Visitors stand close to our exoskeleton, and a bare tube and bracket at the wearer's right waist need covering. The cover should look faceted, with a sunk face inside a raised border, like the rest of the suit's armour.

The datum is the midpoint between two 5.5 mm holes in a 3 mm steel plate, 68 mm by 24 mm. The holes are 44 mm apart along the plate, the upper one 25 mm further forward than the lower. Up and down here run along the line through both holes, and fore and aft across it. M5 × 12 screws come through from behind, and no screw may show in front.

A strut sweeps past behind the plate, so nothing may reach back beyond the plate's front face. Keep within 75 mm of the datum up and down, 100 mm fore and aft, and 25 mm in front of the plate. It will be knocked and leant on, and taken off now and then. Two a year.

At two a year a mould is out of the question, so the cover is printed in PA12 powder. That material is tough enough for knocks, and printing forms the bosses and the sunk face in one piece.

The face is an irregular pentagon, 116 mm high and 166 mm long. Its sides flare out by 5 mm toward the back, giving the bevelled look. A rim 4 mm wide stands 1 mm proud of the face. The face is 5 mm thick. The skirt is only 2 mm and the back is open, which keeps the part light and lets loose powder out.

Two 14 mm bosses meet the plate at the screw holes. Each has a 6 mm hole, 11 mm deep, for a threaded M5 insert, since bare plastic threads would wear with repeated removal. About 3 mm of plastic stays in front of each hole, so nothing shows. The bosses stand 2 mm past the skirt, so the edge, which lies wholly outside the plate, hangs free in front of the plate's face and clear of the strut.

The face is thicker than the skirt because it will be leant on. A hand pressing with 100 N on the rear rim, 68 mm from the line of the screws, puts 3.4 N m on each boss. That would bend a 2 mm face round it to 6 × 3400 / (π × 14 × 2²) = 116 MPa, while PA12 breaks at about 48 MPa. At 5 mm it is 6 × 3400 / (π × 14 × 5²) = 19 MPa. The extra 3 mm goes inward, so the cover stands no further out.

CAD program (FreeCAD, mm):

```python
"""Right flank cover.

The origin is on the sunk face, 14 mm in front of the plate's front face at the datum.
x points up along the line of the holes, y to the rear and z outward."""

import FreeCAD as App
import Part
from FreeCAD import Vector

Z = Vector(0, 0, 1)
WALL, COVER_RIM = 2, 4  # printed covers, and the width of the rim round a sunk face
INSERT_D = 6
INSERT_HOLE = 11
COVER_BOSS = 14
FLANK_DEPTH, FLANK_SCREWS = 14, [(-22, 0), (22, 0)]
FLANK_FACE = 5  # thicker than the skirt: a hand leaning on the rim bends the face round its bosses
FLANK_OUTLINE = [(62, -46), (40, 52), (-40, 84), (-54, 62), (-34, -82)]


def polygon(points):
    return Part.Face(Part.makePolygon([Vector(x, y, 0) for x, y in points + points[:1]]))


def tray(face, depth, flare, thick=WALL):
    """A bevelled cover with its face on z = 0 inside a raised rim, open behind, its edge flare wider all round; thick is that of the face."""

    def level(z, inset=0):
        grow = flare * (1 - z) / (1 + depth) - inset
        outline = face.makeOffset2D(grow, join=2) if grow else face
        return outline.Wires[0].translated(Vector(0, 0, z))

    cover = Part.makeLoft([level(1), level(-depth)], True, True)
    cover = cover.cut(Part.makeLoft([level(-thick, WALL), level(-depth, WALL)], True, True))
    return cover.cut(Part.Face(level(0, COVER_RIM)).extrude(Z))


def insert_bosses(cover, points, depth):
    """Bosses behind a cover's face, each with a hole for an insert in its end."""
    bosses = [Part.makeCylinder(COVER_BOSS / 2, depth - 1, Vector(x, y, -depth)) for x, y in points]
    holes = [Part.makeCylinder(INSERT_D / 2, INSERT_HOLE, Vector(x, y, -depth)) for x, y in points]
    return cover.multiFuse(bosses).removeSplitter().cut(holes)


def make_left_flank_cover():
    cover = tray(polygon(FLANK_OUTLINE), FLANK_DEPTH - 2, 5, FLANK_FACE)
    return insert_bosses(cover, FLANK_SCREWS, FLANK_DEPTH)


result = make_left_flank_cover().mirror(Vector(0, 0, 0), Vector(0, 1, 0))
Part.show(result)
```
